- Tilts a welding table through 90 degrees and is one side wall of its cradle.
- Driven by a single-start right-hand worm: module 5, pitch diameter 42 mm, tip 52, root 30, pressure angle 20 degrees. Centre distance 185 mm.
- One turn of the table would take 64 turns of the worm.
- The mesh travels from 22 to 112 degrees below the forward horizontal, seen from the cradle.
- A 25 mm pivot pin is pressed in, with a 42 mm collar on the outer face.
- The cradle's deck is welded along the horizontal through the pivot. It is 220 mm wide, with a 61 mm notch at the pivot.
- A frame wall stands 45 mm outside the worm's axis.
- Torque 640 N m; greased, dusty.
- Yearly need: 60.

The mesh uses 90 degrees, so half a wheel does, and its straight edge carries the deck. A lobe of 30 mm radius surrounds the 25 mm bore and fits the deck's notch.

It is flame-cut from C45, 35 mm thick, milled, and hobbed straight across with a 6.8 degree skew to suit the worm's lead. The tooth force is 640 / 0.161 = 4 kN. Straight flanks touch the worm only at points, at an estimated 1480 MPa, so the working teeth are induction-hardened to 52 HRC. The hub stays soft for reaming after welding, and C45 needs preheat for that weld.

The tip radius is 170 mm. With the worm's 15 mm root radius that makes exactly the 185 mm centre distance, so the rim is hollowed 2.6 mm to clear it. Two 9 mm holes hold the blank on the machines.

The model, in FreeCAD:

```python
"""Half wheel. The origin is on the pivot's axis, halfway through the thickness; X points forward, Y up and Z to the outer face."""

import math
import FreeCAD as App
import Part
from FreeCAD import Vector

HUB_D = 25
CLEAR = {5: 5.5, 6: 6.6, 8: 9, 10: 11}  # ISO 273 clearance holes
PRESSURE_ANGLE = 20
WORM_D = 42
WORM_MODULE = 5
WORM_ANGLE = math.degrees(math.asin(WORM_MODULE / WORM_D))
WHEEL = dict(module=WORM_MODULE, teeth=64, shift=0.6, helix=WORM_ANGLE, backlash=0.4)
WHEEL_R = 170
WHEEL_T = 35
LOBE_R = 30
THROAT_R, THROAT_DEPTH = 55, 2.6  # the hollow of the rim


def polar(r, degrees):
    return Vector(r * math.cos(math.radians(degrees)), r * math.sin(math.radians(degrees)), 0)


def spline(points):
    curve = Part.BSplineCurve()
    curve.interpolate(points)
    return curve.toShape()


def tooth_gap(module, teeth, backlash, shift=0, helix=0):
    """One involute tooth space, centred on +X."""
    lean = math.cos(math.radians(helix))
    angle = math.atan(math.tan(math.radians(PRESSURE_ANGLE)) / lean)
    pitch_r = module * teeth / 2 / lean
    base_r, root_r, out_r = pitch_r * math.cos(angle), pitch_r + (shift - 1.25) * module, pitch_r + (shift + 1.5) * module
    half = (math.pi * module / lean / 2 - 2 * shift * module * math.tan(angle) + backlash) / (2 * pitch_r) - math.tan(angle) + angle
    start = max(base_r, root_r)
    radii = [start + (out_r - start) * (k / 5) ** 1.5 for k in range(6)]
    flank = [(r, math.degrees(half + math.tan(math.acos(base_r / r)) - math.acos(base_r / r))) for r in radii]
    left, right = ([polar(r, side * a) for r, a in flank] for side in (1, -1))
    foot = [polar(root_r, side * flank[0][1]) for side in (1, -1)]
    edges = [spline(left), Part.makeLine(left[-1], right[-1]), spline(right[::-1])]
    if root_r < base_r:
        edges = [Part.makeLine(foot[0], left[0])] + edges + [Part.makeLine(right[0], foot[1])]
    return Part.Wire(edges + [Part.Arc(foot[1], Vector(root_r, 0, 0), foot[0]).toShape()])


HUB_MOUTH = 1  # chamfer under the pivot pin's collar
DOG_HOLES = [(-40, -100), (40, -100)]  # hold the wheel on the machines


def wheel_outline():
    rim = Part.Arc(Vector(-WHEEL_R, 0, 0), Vector(0, -WHEEL_R, 0), Vector(WHEEL_R, 0, 0))
    lobe = Part.Arc(Vector(LOBE_R, 0, 0), Vector(0, LOBE_R, 0), Vector(-LOBE_R, 0, 0))
    return Part.Face(Part.Wire([
        rim.toShape(),
        Part.makeLine(Vector(WHEEL_R, 0, 0), Vector(LOBE_R, 0, 0)),
        lobe.toShape(),
        Part.makeLine(Vector(-LOBE_R, 0, 0), Vector(-WHEEL_R, 0, 0)),
    ]))


twist = math.degrees(WHEEL_T * math.sin(math.radians(WORM_ANGLE)) * 2 / (WHEEL["module"] * WHEEL["teeth"]))
sections = []
for side in (-1.02, 1.02):
    section = tooth_gap(**WHEEL)
    section.Placement = App.Placement(Vector(0, 0, side * WHEEL_T / 2), App.Rotation(Vector(0, 0, 1), side * twist / 2))
    sections.append(section)
gap = Part.makeLoft(sections, True, True)

wheel = wheel_outline().translated(Vector(0, 0, -WHEEL_T / 2)).extrude(Vector(0, 0, WHEEL_T))
wheel = wheel.cut(Part.makeTorus(WHEEL_R - THROAT_DEPTH + THROAT_R, THROAT_R))
wheel = wheel.cut([gap.rotated(Vector(0, 0, 0), Vector(0, 0, 1), 180 + k * 360 / WHEEL["teeth"]) for k in range(WHEEL["teeth"] // 2 + 1)])
wheel = wheel.cut(Part.makeCylinder(HUB_D / 2, WHEEL_T + 2, Vector(0, 0, -WHEEL_T / 2 - 1)))
wheel = wheel.cut(Part.makeCone(HUB_D / 2, HUB_D / 2 + HUB_MOUTH, HUB_MOUTH, Vector(0, 0, WHEEL_T / 2 - HUB_MOUTH)))
for x, y in DOG_HOLES:
    wheel = wheel.cut(Part.makeCylinder(CLEAR[8] / 2, WHEEL_T + 2, Vector(x, y, -WHEEL_T / 2 - 1)))

result = wheel
Part.show(result)
```
